- Stands between an adjustable arm and the padded trough that holds a patient's forearm. The trough mustn't turn on the arm.
- Datum: the floor of a groove in the arm, 14 mm wide and 4 mm deep, which runs lengthwise across a round boss of 26 mm diameter.
- A hand knob's M6 thread comes up through the groove's middle and reaches 11 mm above its floor.
- The trough's flat underside is 31 mm above the groove's floor. It has two holes for M4 screws, 7 mm in front of and behind the axis.
- The patient may lean with 200 N anywhere on the trough, up to 111 mm from the axis: 22 N m.
- In sight, and wiped with disinfectant. 80 a year.

Everything is centred on one axis, so I turn it from 24 mm bar of 6061-T6, 31 mm long, and anodise it. The diameter stays just inside the arm's boss.

Two flats at the foot leave a key 13.9 mm wide, which drops into the groove and stops the trough from turning. The key is 4.2 mm high, so it stands on the groove's floor and the shoulder above it stays 0.2 mm clear. The post then can't rock on two seats.

A lean at the trough's end tips the post over the key's edge, about 11.5 mm from the knob's thread. That pulls the M6 with 22 N m / 11.5 mm = 1.9 kN, or about 96 MPa in the screw. The hole is 14 mm deep, so the knob clamps before it bottoms. Two M4 threads in the top, 9 mm deep, hold the trough.

CAD program (CadQuery, mm):

```python
"""Adult post. Its origin is on its axis, 7 above the groove's floor, which is at low. Its two flats reach down to that floor, and stand in the groove, so that the trough can't turn."""

import cadquery as cq

ARM_Z = (-22, -3)
TROUGH_Z = 24
POST_D = 24
POST_KEY = (14, 4)
POST_SCREW = 7

low = ARM_Z[1] - POST_KEY[1]
groove = POST_KEY[0]

flat_y = groove / 2 - 0.05 + POST_D / 2
flats = (
    cq.Workplane("XY", origin=(0, 0, low))
    .pushPoints([(0, -flat_y), (0, flat_y)])
    .rect(2 * POST_D, POST_D)
    .extrude(ARM_Z[1] + 0.2 - low)
)

post = (
    cq.Workplane("XY", origin=(0, 0, low))
    .circle(POST_D / 2)
    .extrude(TROUGH_Z - low)
    .faces("<Z")
    .chamfer(0.5)
    .cut(flats)
    .faces("<Z")
    .workplane(origin=(0, 0, low))
    .hole(6, 14)
    .faces(">Z")
    .workplane(origin=(0, 0, TROUGH_Z))
    .pushPoints([(-POST_SCREW, 0), (POST_SCREW, 0)])
    .hole(4, 9)
)

result = post
```
